Cover for the cabinet's right rear corner, white and unpainted, with no visible sink marks. It carries only itself and the edges of its neighbours.

Datum: floor, under the drive axle's middle; x right, y rear, z up.

- Aluminium side wall, outer face x 212: M3 screws from inside at (y, z) 48, 930 (round hole), and 48, 580; 117, 884; 117, 600 (upright slots 5.2 long).
- Outside to continue: x 251, turning at y 83 into a 155 mm corner.
- Side skin: edge from y -31, z 521 to y 42, z 1025. The lid, above it, ends at y 40. Tub below: top edge from y -31, z 521 down to y 126, z 477, and level from there.
- Back panel: lies on the outside from y 123; M3 screws at y 132, z 494, 650, 806, 962.
- Arch: starts at y 160; countersunk M3 holes at y 169, z 1060 and 1102.
- Shoulder, sloping 24 degrees up to the rear: side at x 211, turning at y 94 into a 135 mm corner; one M3 screw, square to the slope, at (191, 112, 1139). It needs a seat 11 mm below.

2,000 a year.

Six other covers meet on one curved corner, which suits a moulding: PC-ABS in its final colour, with 3 mm walls.

Four bosses reach 32 to 36 mm in to the side wall and hold M3 inserts. A solid boss root would sink the white face. So each boss is cored into the wall, and a moat 12 mm across thins the wall to 2.3 mm round it. The boss tips are 7 mm wide and shut the 5.2 mm slots from behind. The round hole places the cover, and the slots take up its shrinkage.

Under the back panel's screws, pads thicken the wall to 4.9 mm, enough for a 4 mm insert. At the arch a tongue 3.9 mm thick runs about 20 mm on behind the seam, so both outsides stay flush. A lug 4.2 mm thick takes the shoulder's screw.

Solid roots of tongue and lug would sink the white face. Just ahead of the arch's seam, wall and tongue together would be 7 mm thick, over a strip 5 mm wide and 59 mm high; the lug would be 4.8 mm thick where it meets the 3 mm wall. So both are cored. The tongue starts just behind the wall's edge, and hangs on seven level ribs 1.5 mm thick, 7 mm apart, that run 15 mm ahead of the seam. The lug keeps, from 5 mm outside its screw to the wall, only a 1.5 mm top and two 1.5 mm ribs under it, which takes a lifter in the mould. Ribs no deeper than the lug would leave it less than a third of a solid one's strength; these deepen it to 9 mm at the wall, and there it matches a solid one.

The sprue stands at y 135, under the back panel, and is drilled out.

The model, in FreeCAD:

```python
"""Right pillar."""

import FreeCAD as App
import Part
from FreeCAD import Vector
from math import asin, atan2, cos, radians, sin, sqrt, tan

WALL = 3
DRAFT = tan(radians(1))
SEAM = 0.5
BOND = 0.1  # gap to the arch and to the back panel
BOSS_MOAT = 0.7
INSERT = (4, 4)
BODY = (251, (274, 300, 155), (274, 300, 155))
SHOULDER = (212, (253, 270, 135), (253, 270, 135))
LID_Z = 1025
LID_TOP = 1057
LINER_X = 209
LINER_T = 3
SLOPE = 24
CREASE = (274, 1168)
SURROUND_EDGE = [(-31, 521), (42, LID_Z)]
TUB_TOP = [(126, 477), (146, 477)]
PILLAR_REAR, ARCH_SEAM_Y = 146, 160
ARCH_FOOT = (ARCH_SEAM_Y, 1033)
FACET, FACET_NORMAL = Vector(212, 41, LID_TOP), Vector(0.5, -0.66, 0.56)
PANEL_SCREW_Y, PANEL_SCREW_Z = 132, (494, 650, 806, 962)
SHOULDER_FACE = (52, 1112)
SIDE = App.Placement(Vector(0, 0, 0), App.Rotation(Vector(0, 1, 0), Vector(0, 0, 1), Vector(1, 0, 0), "ZXY"))


def corner_centre(half_width, end):
    """The centre of the right corner arc at one end of a plan."""
    length, end_r, corner_r = end
    return half_width - corner_r, length - end_r + sqrt((end_r - corner_r) ** 2 - (half_width - corner_r) ** 2)


def oval(plan, inset=0, height=0):
    """A plan of tangent arcs."""
    half_width, front, rear = plan
    ends = []
    for s, end in ((1, rear), (-1, front)):
        length, end_r, corner_r = end
        x, y = corner_centre(half_width, end)
        last = atan2(y - length + end_r, x)
        r = corner_r - inset
        corner = [(x + cos(t) * r, y + sin(t) * r) for t in (0, last / 2, last)]
        points = corner + [(0, length - inset)] + [(-u, v) for u, v in corner[::-1]]
        ends.append([Vector(s * u, s * v, height) for u, v in points])
    edges = []
    for before, end in ((ends[1], ends[0]), (ends[0], ends[1])):
        edges.append(Part.LineSegment(before[-1], end[0]).toShape())
        edges += [Part.Arc(*end[k:k + 3]).toShape() for k in (0, 2, 4)]
    return Part.Wire(edges)


def rectangle(u0, u1, v0, v1, height, place):
    points = [place.multVec(Vector(u, v, height)) for u, v in ((u0, v0), (u1, v0), (u1, v1), (u0, v1))]
    return Part.makePolygon(points + points[:1])


def prism(plan, start, end, inset=0):
    return Part.Face(oval(plan, inset, start)).extrude(Vector(0, 0, end - start))


def drafted(u0, u1, v0, v1, root, tip, place=SIDE, draft=DRAFT):
    """A rib or boss that has its size at the tip and grows toward its root."""
    grow = abs(tip - root) * draft
    return Part.makeLoft([rectangle(u0 - grow, u1 + grow, v0 - grow, v1 + grow, root, place),
                          rectangle(u0, u1, v0, v1, tip, place)], True, True)


def beyond(point, normal, size=3000):
    """All that lies on the normal's side of a point."""
    block = Part.makeBox(size, size, size / 2, Vector(-size / 2, -size / 2, 0))
    return block.transformed(App.Placement(point, App.Rotation(Vector(0, 0, 1), normal)).toMatrix())


def on_plan(plan, inset, z, y):
    """The place (point, direction) on a plan's right rear corner at y, facing out of the wall."""
    half_width, front, rear = plan
    cx, cy = corner_centre(half_width, rear)
    r = rear[2] - inset
    t = asin((y - cy) / r)
    return Vector(cx + r * cos(t), y, z), Vector(cos(t), sin(t), 0)


def rod(at, d, start, end, taper=0):
    """A round pin along a place's direction; taper is its draft, by which it grows from start to end."""
    point, way = at
    base = point + way * start
    direction = way * (1 if end > start else -1)
    length = abs(end - start)
    if taper:
        return Part.makeCone(d / 2, d / 2 + length * taper, length, base, direction)
    return Part.makeCylinder(d / 2, length, base, direction)


def pilot(at, d, depth):
    return rod(at, d, 0.5, -depth, -DRAFT / 2)


def bores(places, d, depth, skip=0):
    """Drilled holes whose mouths lie skip below the places."""
    return [rod(at, d, 0.6 - skip, -skip - depth - 0.6) for at in places]


def insert_holes(places, skip=WALL, depth=INSERT[1] + 1):
    return bores(places, INSERT[0], depth, skip)


PILLAR_BOSSES = [(48, 930), (48, 580), (117, 884), (117, 600)]
PANEL_SCREWS = [on_plan(BODY, -WALL - BOND, z, PANEL_SCREW_Y) for z in PANEL_SCREW_Z]
ARCH_SCREWS = [on_plan(BODY, 0, z, 169) for z in (1060, 1102)]
SHOULDER_SCREW = (Vector(191, 112, SHOULDER_FACE[1] + (112 - SHOULDER_FACE[0]) * tan(radians(SLOPE))),
                  Vector(0, -sin(radians(SLOPE)), cos(radians(SLOPE))))
SHOULDER_SCREW_DROP = 11
SPRUE_HOLE = 7
PILLAR_SPRUE = (135, 730)
PILLAR_SPRUE_AT = (on_plan(BODY, 0, PILLAR_SPRUE[1], PILLAR_SPRUE[0])[0], Vector(1, 0, 0))
PILLAR_HOLES = (insert_holes(PANEL_SCREWS + ARCH_SCREWS)
                + insert_holes([SHOULDER_SCREW], SHOULDER_SCREW_DROP, 4.5)
                + bores([PILLAR_SPRUE_AT], SPRUE_HOLE, 16, -10))


def wall_bosses(places):
    """The places of the bosses that reach from the liner out to a side cover."""
    return [(Vector(LINER_X + LINER_T, y, z), Vector(-1, 0, 0)) for y, z in places]


def wall_boss(at):
    return rod(at, INSERT[0] + 3, 0, -45, DRAFT * 0.55)


def sloped(wire, y, z):
    """A plan laid onto the slope that passes through y, z."""
    rise = tan(radians(SLOPE))
    return wire.transformGeometry(App.Matrix(1, 0, 0, 0,
                                             0, 1, 0, 0,
                                             0, rise, 1, z - rise * y,
                                             0, 0, 0, 1))


def surround_body(depth=0):
    """Upright sides, a bevel up to the shoulder, and a facet at the right front corner."""
    rows = [(BODY, -5, -800), (BODY, -5, -5), (SHOULDER, 5, 39)]
    bevel = Part.makeLoft([sloped(oval(plan, inset + depth), CREASE[0], CREASE[1] + rise - 0.4 * depth)
                           for plan, inset, rise in rows], True, True)
    facet = beyond(FACET - FACET_NORMAL * depth, FACET_NORMAL)
    sides = prism(BODY, 450 - depth, 1300, depth)
    return sides.common(bevel).common(beyond(Vector(0, -60 - depth, 0), Vector(0, 1, 0))).cut(facet)


def shoulder_wall(depth=0):
    return Part.makeLoft([oval(SHOULDER, inset + depth, z) for z, inset in ((1000, -1), (1240, 2))], True, True)


def surround_shell():
    return surround_body().cut(surround_body(WALL)).cut(shoulder_wall(-SEAM))


def pillar_region():
    (y0, z0), (y1, z1) = SURROUND_EDGE
    outline = [(y0, z0 + SEAM), (TUB_TOP[0][0], TUB_TOP[0][1] + SEAM), (PILLAR_REAR, TUB_TOP[1][1] + SEAM), (PILLAR_REAR, 990),
               (ARCH_SEAM_Y - SEAM, ARCH_FOOT[1] - 8), (ARCH_SEAM_Y - SEAM, 1250), (y1, 1250), (y1, z1)]
    points = [Vector(150, y, z) for y, z in outline]
    return Part.Face(Part.makePolygon(points + points[:1])).extrude(Vector(150, 0, 0))


def shoulder_lug(at):
    """A lug under one of the shoulder's screws, reaching out to the surround. Against sink, it is cored from below: outside the screw, a thin top and two ribs are left, which deepen toward the wall."""
    point, way = at
    place = App.Placement(point - way * (SHOULDER_SCREW_DROP + 2.2), App.Rotation(Vector(1, 0, 0), SLOPE)) * SIDE
    rows = [(-7, 7, -2.1, 2.1), (4, 7.1, -2.2, 2.2), (45, 7.4, -15.3, 2.5)]  # distance outward from the screw, half width, bottom, top
    lug = Part.makeLoft([rectangle(-half, half, bottom, top, h, place) for h, half, bottom, top in rows], True, True)
    return lug.cut(drafted(-5.7, 5.7, -20, 0.7, 5, 50, place, DRAFT / 4))


def band(depth):
    return prism(BODY, 400, 1200, depth)


pillar = surround_shell().common(pillar_region()).removeSplitter()
ribs = [drafted(ARCH_SEAM_Y - 15, ARCH_SEAM_Y + 2, z - 0.6, z + 0.6, 240, 218, draft=DRAFT / 2) for z in range(1060, 1103, 7)]
rib_band = band(1.5).cut(band(WALL + 6))
pillar = pillar.fuse([rib_band.common(rib) for rib in ribs]).removeSplitter()  # against sink, only these join the tongue to the wall
tongue = band(WALL - 1).cut(band(WALL + 4)).common(drafted(ARCH_SEAM_Y + 1, 180, 1052, 1110, 260, 190))  # tongue for the arch
pillar = pillar.fuse(tongue).removeSplitter()
pillar = pillar.cut(beyond(Vector(0, ARCH_SEAM_Y - SEAM, 1080), Vector(0, 1, 0)).cut(band(WALL + BOND))).removeSplitter()
screw_bosses = [rod(at, 14, -WALL - 1, -2 * WALL - 2, -0.5).rotated(at[0], at[1], 90) for at in PANEL_SCREWS]
pillar = pillar.fuse(screw_bosses).removeSplitter()
pillar = pillar.fuse(shoulder_lug(SHOULDER_SCREW).common(surround_body(1.5))).removeSplitter()

# Against sink, a boss is cored into the cover's wall, and a moat thins the wall round its root.
bosses = wall_bosses(PILLAR_BOSSES)
room = band(WALL - BOSS_MOAT)
pillar = pillar.cut([rod(at, 12, -20, -45).common(room) for at in bosses]).removeSplitter()
pillar = pillar.fuse([wall_boss(at).common(band(1.5)) for at in bosses]).removeSplitter()
pillar = pillar.cut([pilot(at, INSERT[0], 45).common(room) for at in bosses]).removeSplitter()

pillar = pillar.cut(PILLAR_HOLES)

result = pillar.removeSplitter()
Part.show(result)
```
